The thumb presses this knob for every dose of a pipette, hundreds of times a day, with up to 20 N. It goes on two lever tangs that project from the case; with the case's front and the tangs' underside as datum, they reach 14 mm forward, lie 5.5 to 8.2 mm each side of the middle, are 3.7 mm high at the root and taper to 3.1 mm at the end, where their outer sides lie 6.9 mm from the middle, and have 0.5 mm barbs on their inner sides 12 mm forward. Lever and knob swing down 30° about a pivot 23.5 mm behind the front and 6.8 mm below the tangs, and the case's front is crowned, falling back 1.3 mm at 10 mm from the middle. The knob must come off for repair without damage. It is wiped with isopropanol. Make 20,000 a year.

Long use asks for a broad, smooth rest, and the tangs ask for a deep hold. The knob is 20 mm wide near the case and narrows to a rounded tip 23.5 mm in front of it. It is moulded in PC; its resistance to alcohol has to be tested.

- Two tapered pockets, about 13 mm deep, take the tangs. They narrow with them, so the knob goes on easily and has only about 0.05 mm of play above and below them when home.
- The barbs catch in two windows that open underneath, out of sight. A tool pushed in there presses the barbs aside and frees the knob.
- Hollows from the back take out the thick places, which would otherwise sink or hold voids. One between the pockets alone, ending 5 mm short of the tip, would leave 4 to 5 mm of solid PC above it, in front of the pockets and in the tip, beside walls under 2 mm. So it runs on to about 3 mm from the tip, a second one lies above the pockets, and a narrower core runs on 4 mm from the end of each pocket. The thickest place left is about 4 mm, just in front of the hollow above the pockets; the first mouldings must show whether the skin sinks there. Below each of these cores a ledge 1.3 mm high remains, on which the tang's end stops.
- The back is hollowed to a 40 mm radius to follow the crown. It stands 1.6 mm off the case at rest. The lower edge comes nearer as the knob swings, and still clears by about 0.4 mm at 30°.

The part in CadQuery (millimetres):

```python
"""Dispensing knob.

The sizes below are places in the pipette's handle: x across, y back from the tip's axis, z up from the handle's foot.
The last line moves the origin to the brief's datum: the case's front and the tangs' underside. Forward is -y.
"""

from math import cos, radians, sin, tan
import cadquery as cq

DRAFT = 0.6
SLOPE = tan(radians(DRAFT))
SNUG = 0.05
LENGTH = 200
FRONT = -15.5
LEG_X = (5.5, 8.2)
LEG_Z = (134.5, 139)
TANG_Z = 135.3
TANG_BARB = -27.5
TANG_END = -29.5
DOSE_KNOB = [(-14.5, 9.9, 133, 149.7), (-18, 10, 132.8, 148.8), (-21, 10, 132.8, 145.2), (-24.5, 9.9, 133.1, 142.1),
             (-29, 9.5, 134, 141.6), (-33, 8.3, 135.3, 142.1), (-36.4, 6, 137.2, 142.7), (-38.3, 3.3, 139, 142.4),
             (-39, 1, 140.4, 141.5)]
DOSE_CORE = [(-15, 8.1, 141.5, 148.8), (-17.5, 7.4, 141.6, 145.6), (-20, 6.7, 141.7, 142.5)]  # the hollow above the pockets
KNOB_BACK, KNOB_HOLLOW = -16.8, 40


def frustum(*ends):
    """A solid between two rectangles: x, x, z, z at y."""
    return cq.Solid.makeLoft(
        [cq.Wire.makePolygon([cq.Vector(x0, y, z0), cq.Vector(x1, y, z0), cq.Vector(x1, y, z1), cq.Vector(x0, y, z1)], close=True)
         for x0, x1, z0, z1, y in ends],
        ruled=True,
    )


def rib(x0, x1, z0, z1, top, root, slope=SLOPE):
    """A block with these sizes at y = top, which grows by the draft toward y = root."""
    g = abs(root - top) * slope
    return frustum((x0, x1, z0, z1, top), (x0 - g, x1 + g, z0 - g, z1 + g, root))


def oval(angle, n):
    """A point of the unit oval: n = 2 is a circle, 4 nearly a square."""
    c, s = cos(radians(angle)), sin(radians(angle))
    r = (abs(c)**n + abs(s)**n)**(-1 / n)
    return r * c, r * s


def knob(rows, lower=2.6, upper=2.6):
    """A smooth body through ovals: y, half width, underside z, top z."""
    units = [oval(t, upper if t % 360 < 180 else lower) for t in range(90, 450, 15)]
    wires = []
    for y, half, z0, z1 in rows:
        points = [cq.Vector(half * u, y, (z0 + z1) / 2 + (z1 - z0) / 2 * v) for u, v in units]
        edge = cq.Edge.makeSpline(points, periodic=True, parameters=list(range(25)))
        wires.append(cq.Wire.assembleEdges([edge]))
    return cq.Solid.makeLoft(wires)


def knob_hollow():
    """The dispensing knob's back follows the crown of the front shell."""
    return cq.Workplane("XY", origin=(0, KNOB_BACK - 0.3 + KNOB_HOLLOW, 0)).circle(KNOB_HOLLOW).extrude(LENGTH)


def dispensing_socket():
    """A pocket for each tang, and the coring between, above and in front of them."""
    ends = ((LEG_X[0] - 0.2, LEG_X[1] + 0.25, TANG_Z - 0.08, LEG_Z[1] + 0.08, -14),
            (LEG_X[0] - SNUG, LEG_X[0] + 2, TANG_Z + 0.25, LEG_Z[1] - 0.25, TANG_END - SNUG))
    cores = ((5.7, 7.3, 136.8, 138.6, -29), (5.75, 6.5, 137.5, 138.55, -33.6))  # below them, ledges stop the tangs' ends
    tangs = [frustum(*[(side * x0, side * x1, *rest) for x0, x1, *rest in rows]) for rows in (ends, cores) for side in (1, -1)]
    return [*tangs, frustum((-3.2, 3.2, 134.2, 140.3, -14), (-2.85, 2.85, 138.8, 139.8, -36.2)), knob(DOSE_CORE, 4.2, 2.2)]


def dispensing_windows():
    """The tangs' barbs catch in them, and are pushed aside through them to take the knob off."""
    place = cq.Location(cq.Vector(0, TANG_BARB + SNUG, LEG_Z[1] - 0.23), cq.Vector(1, 0, 0), -90)
    return [rib(x0, x1, -2.2, 0, 0, 30).moved(place) for x0, x1 in ((4.1, LEG_X[0]), (-LEG_X[0], -4.1))]


part = cq.Workplane(obj=knob(DOSE_KNOB, 4.2, 2.2)).cut(knob_hollow())
for tool in [*dispensing_socket(), *dispensing_windows()]:
    part = part.cut(tool)

# Puts the origin at the case's front, level with the tangs' underside.
result = part.translate((0, -FRONT, -TANG_Z))
```
